Please design the piece that joins two pump hoses to the outlet of a crop sprayer's tank.

Datum: the centre of the outlet spout's end face, with z pointing out of the tank.
- The spout has an M52 × 2 outside thread and a 38 mm bore.
- A rubber filter washer, 49.2 mm outside and 32 mm inside, lies on its face and is 1.6 mm thick when squeezed. Your piece seals on it.
- A union nut holds your piece. Inside, it clears 49.6 mm; its end has a 41 mm hole, and the end wall is 3 mm thick.
- Both hoses leave along z, 13 mm bore and 19 mm outside. Each gets a band clip 7 mm wide and 20.4 mm across.

Each hose draws 12 litres a minute under slight suction. The liquid is pesticide or fertiliser. We need 4,000 a year.

Both hoses have to pass the nut's 41 mm hole, so their centres can be 19 to 22 mm apart. I choose 21 mm, which also leaves 0.6 mm between the clips if they sit side by side.

Polypropylene stands up to the usual spray liquids and moulds well. The flange is 49.2 mm across and 3 mm thick: it drops into the nut with 0.2 mm all round and covers the washer.

Each tail is 13.2 mm across, with a 15 mm barb that stretches the hose by 2 mm. The 18 mm of plain shank behind the barb leaves room for the clip beyond the nut's end wall. The barbs are undercut, so slides form the tails from the sides.

The bores taper from 9.8 mm at the tips to 9.3 mm at the tank, so their core pins draw out. At 12 litres a minute that gives 2.9 m/s. The gate sits in the middle of the wet face, away from the rim that seals.

CAD program (build123d, mm):

```python
"""Outlet fitting. Two hose tails on a flange; z points out of the tank.
Origin in the middle of the flange's wet face, which the squeezed washer holds 1.6 off the spout's end face."""

from math import radians, tan
from build123d import *

ADD = Mode.ADD
CUT = Mode.SUBTRACT
BOTH = (1, -1)
DRAFT = 1
OUTLET_D = 52
BARB_Y = 10.5
AXES = {"X": Plane.YZ, "Y": Plane.XZ, "Z": Plane.XY}


def outline(corners):
    """A face through corners (u, v) or (u, v, radius)."""
    area = sum(a[0] * b[1] - a[1] * b[0] for a, b in zip(corners, [*corners[1:], corners[0]]))
    with BuildSketch() as sketch:
        Polygon(*[c[:2] for c in corners[::1 if area > 0 else -1]], align=None)
        for u, v, radius in (c for c in corners if len(c) > 2 and c[2]):
            fillet(sketch.vertices().sort_by_distance((u, v, 0))[0], radius)
    return sketch.face()


def station(along, start, end):
    """The plane at start that faces end. Sketches lie in (y, z) along X, (x, z) along Y and (x, y) along Z; the second value is the sign of v."""
    base, sign = AXES[along], -1 if along == "Y" else 1
    way = sign if end > start else -sign
    return Plane(base.z_dir * sign * start, base.x_dir, base.z_dir * way), way


def pegs(spots, d, start, end, draft=0, along="Z", mode=ADD):
    """Round bosses or holes, d across at start."""
    plane, way = station(along, start, end)
    height = abs(end - start)
    peg = Solid.make_cone(d / 2, d / 2 - height * tan(radians(draft)), height) if draft else Solid.make_cylinder(d / 2, height)
    return add([plane * Pos(u, way * v) * peg for u, v in spots], mode=mode)


def turned(profile, along="Z", mode=ADD, at=(0, 0, 0)):
    """Revolves corners (radius, station) about an axis."""
    plane = station(along, 0, 1)[0]
    return add(Pos(at) * (plane * revolve(Plane.XZ * outline(profile), Axis.Z, mode=Mode.PRIVATE).solid()), mode=mode)


SPOUT_PITCH = 2
SPOUT_CORE = round(OUTLET_D - 1.08 * SPOUT_PITCH, 1)
FITTING_T, BARB_D, BARB_L, BARB_CREST, BARB_BORE = 3, 13.2, 24, 15, 9.8


def barb(start):
    """Half the section of a hose tail that points along z. The clip sits behind its barb."""
    return [(BARB_D / 2, start), (BARB_D / 2, start + BARB_L - 6), (BARB_CREST / 2, start + BARB_L - 6), (BARB_D / 2 - 0.6, start + BARB_L)]


with BuildPart() as fitting:
    pegs([(0, 0)], SPOUT_CORE - 0.6, 0, FITTING_T, DRAFT)
    for s in BOTH:
        turned([(0, FITTING_T), *barb(FITTING_T), (0, FITTING_T + BARB_L)], at=(0, s * BARB_Y, 0))
    pegs([(0, s * BARB_Y) for s in BOTH], BARB_BORE, FITTING_T + BARB_L, 0, 0.5, mode=CUT)

result = fitting.part
```
